Round the propeller of a pool cleaner's pump goes a duct that also keeps fingers off the blades. Heights are in mm above the lid that it stands on, measured on the pump's axis: the propeller, 48 across, turns from 13 to 25, with a 6 mm clip to 25.8 and the shaft's end at 27. Three bosses of the lid, at radius 33.5 and 120° apart, end at 12 and have 3.2 mm holes. Beside one of the machine's two pumps a window in its seat, 11.8 across and up to 2.4 high, stands on the lid at radius 34, 50° anticlockwise from a boss as seen from above. A deck with a 54.6 mm hole lies above, from 26.5 to 29, and can hold the duct down. Water comes in from all sides below 12 and leaves upward. A 5.6 mm probe must not reach the blades from above, nor from below, where one can reach only with the machine open. The propeller's torque is 0.04 N m, and 100,000 are needed a year.

One ABS moulding can be duct, grille and guard. The bore is 50 mm, close round the blades, with its lower edge rounded 2 mm so that the water turns in smoothly.

Across the top stand seven vanes, 3 mm high, joined by two rings. They take out only part of the swirl, for at mid-span they stand about 15 mm apart. The rings leave slots of 5.0 mm, too narrow for the 5.6 mm probe. The hub has a 7 mm hole round the shaft's end. Below, 24 bars hang from the flange, spaced at 13.3° with none at the bosses. They leave about 4 mm between them, and as much beside each boss, so the 5.6 mm probe can't reach the blades with the machine open. Fifteen thin bars would leave about 7.8 mm, which stops an adult's finger but is 2.2 mm too wide for the probe. The 24 are 2.6 mm thick at the tip, so that the probe can't push them aside. They end 3 mm above the lid, or one would strike the window's seat. The way in for the water is about 12% smaller than with the fifteen.

No screws are needed: three pegs drop into the bosses and take the torque, and a rib over each peg reaches 26.5 mm, where the deck holds it down. All of it draws along the axis, without slides.

The model, in FreeCAD:

```python
"""Shroud. The pump's axis is Z, which points up. The lid's top lies at Z = 122, so each height here is 122 more than the height above the lid."""

import FreeCAD as App
import Part
from FreeCAD import Vector
from math import atan, cos, pi, radians, sin, tan

WALL = 2.5
THIN_WALL = 2
RIB = 1.5
DRAFT = 1
LEAST_DRAFT = 0.6
DECK_Z = 151
POD_Z = 119
POD_WALL = 3
LID_BOSS_Z = 134
SHAFT_CLIP = (2.3, 6, 0.6)
PROP_HUB_D = 15
SHROUD_D, SHROUD_FLANGE_R, SHROUD_PEG_R, SHROUD_PEG, SHROUD_TURN = 50, 30, 33.5, (3, 5), 8
GUARD_BARS, GUARD_D, GUARD_LIFT = 27, 3, 3  # places for bars, of which the three at the bosses stay empty; the bars end so far above the lid, clear of the window's seat
VANES, VANE_H, GRILLE_RINGS, GRILLE_T = 7, 3, 2, 1.2  # the rings leave slots of 5 mm, which stop the 5.6 mm child's finger of IEC 61032
LID_TOP = POD_Z + POD_WALL
ORIGIN, UP = Vector(0, 0, 0), Vector(0, 0, 1)


def slope(angle):
    return tan(radians(angle))


def polar(r, angle):
    return Vector(r * cos(radians(angle)), r * sin(radians(angle)), 0)


def post(d, tip, root, draft=DRAFT):
    """A drafted boss or core pin along Z, d across at its tip."""
    (z0, r0), (z1, r1) = sorted([(tip, d / 2), (root, d / 2 + abs(root - tip) * slope(draft))])
    return Part.makeCone(r0, r1, z1 - z0, Vector(0, 0, z0))


def pad(x, y, tip, root, draft=DRAFT):
    """A drafted rib, block or pocket, x by y at its tip."""
    outlines = []
    for z, grow in sorted([(tip, 0), (root, abs(root - tip) * slope(draft))]):
        a, b = x / 2 + grow, y / 2 + grow
        outlines.append(Part.makePolygon([Vector(-a, -b, z), Vector(a, -b, z), Vector(a, b, z), Vector(-a, b, z), Vector(-a, -b, z)]))
    return Part.makeLoft(outlines, True, True)


def shroud_pegs():
    return [polar(SHROUD_PEG_R, angle) for angle in range(SHROUD_TURN, 360, 120)]


def make_throat(bore):
    r = 2
    lean = atan(0.2 / (DECK_Z - LID_BOSS_Z))
    x = bore + 0.2 - r * tan(lean) + r / cos(lean)
    z = LID_BOSS_Z + r
    middle = 1.25 * pi + lean / 2
    foot = Vector(x, 0, LID_BOSS_Z)
    wall = Vector(x - r * cos(lean), 0, z - r * sin(lean))
    mouth = Part.Arc(foot, Vector(x + r * cos(middle), 0, z + r * sin(middle)), wall).toShape()
    sides = Part.makePolygon([
        wall,
        Vector(bore, 0, DECK_Z),
        Vector(0, 0, DECK_Z),
        Vector(0, 0, LID_BOSS_Z - 1),
        Vector(bore + 2.4, 0, LID_BOSS_Z - 1),
        Vector(bore + 2.4, 0, LID_BOSS_Z),
        foot,
    ])
    return Part.Face(Part.Wire(sides.Edges + [mouth])).revolve(ORIGIN, UP, 360)


def make_shroud():
    bore, vanes = SHROUD_D / 2, DECK_Z - VANE_H

    flange = Part.makeCylinder(SHROUD_FLANGE_R, WALL, Vector(0, 0, LID_BOSS_Z))
    lugs = []
    for angle in range(SHROUD_TURN, 360, 120):
        arm = Part.makeBox(0.2 * SHROUD_PEG_R, 8, WALL, Vector(0.8 * SHROUD_PEG_R, -4, LID_BOSS_Z))
        end = Part.makeCylinder(4, WALL, Vector(SHROUD_PEG_R, 0, LID_BOSS_Z))
        lugs.append(arm.fuse(end).rotated(ORIGIN, UP, angle))
    shroud = flange.multiFuse(lugs).removeSplitter()

    parts = [post(SHROUD_D + 2 * THIN_WALL, DECK_Z, LID_BOSS_Z + WALL)]
    for peg in shroud_pegs():  # three pegs keep it in place on the lid's bosses, and the deck holds it down by a rib over each
        parts.append(post(SHROUD_PEG[0] - 0.2, LID_BOSS_Z - SHROUD_PEG[1] + 2 - 2, LID_BOSS_Z).translated(peg))
    rib = pad(SHROUD_PEG_R - bore - 1, RIB, DECK_Z - WALL, LID_BOSS_Z + WALL, draft=LEAST_DRAFT)
    rib = rib.translated(Vector((bore + SHROUD_PEG_R + 1) / 2, 0, 0))
    for angle in range(SHROUD_TURN, 360, 120):
        parts.append(rib.rotated(ORIGIN, UP, angle))
    shroud = shroud.multiFuse(parts).removeSplitter()

    # the bore, with its bell mouth
    shroud = shroud.cut(make_throat(bore))

    # vanes take out part of the swirl; with the rings they keep fingers off the blades
    base = Vector(0, 0, vanes)
    pitch = (bore - PROP_HUB_D / 2 + GRILLE_T) / (GRILLE_RINGS + 1)
    grille = []
    for k in range(GRILLE_RINGS, 0, -1):
        r = PROP_HUB_D / 2 + k * pitch
        grille.append(Part.makeCylinder(r, VANE_H, base).cut(Part.makeCylinder(r - GRILLE_T, VANE_H, base)))
    vane = Part.makeBox(bore, RIB, VANE_H, Vector(0.5, -RIB / 2, vanes))
    for k in range(VANES):
        grille.append(vane.rotated(ORIGIN, UP, k * 360 / VANES))
    hub = Part.makeCylinder(PROP_HUB_D / 2, VANE_H, base)
    grille = hub.multiFuse(grille).removeSplitter()
    grille = grille.cut(Part.makeCylinder(SHAFT_CLIP[1] / 2 + 0.5, VANE_H, base))
    shroud = shroud.fuse(grille).removeSplitter()

    bar = post(GUARD_D - 0.4, LID_TOP + GUARD_LIFT, LID_BOSS_Z, LEAST_DRAFT)  # the gaps of about 4 mm stop the 5.6 mm probe
    bars = [bar.translated(polar(SHROUD_FLANGE_R - 1.4, SHROUD_TURN + k * 360 / GUARD_BARS)) for k in range(GUARD_BARS) if k % (GUARD_BARS // 3)]
    return shroud.multiFuse(bars).removeSplitter()


result = make_shroud()
Part.show(result)
```
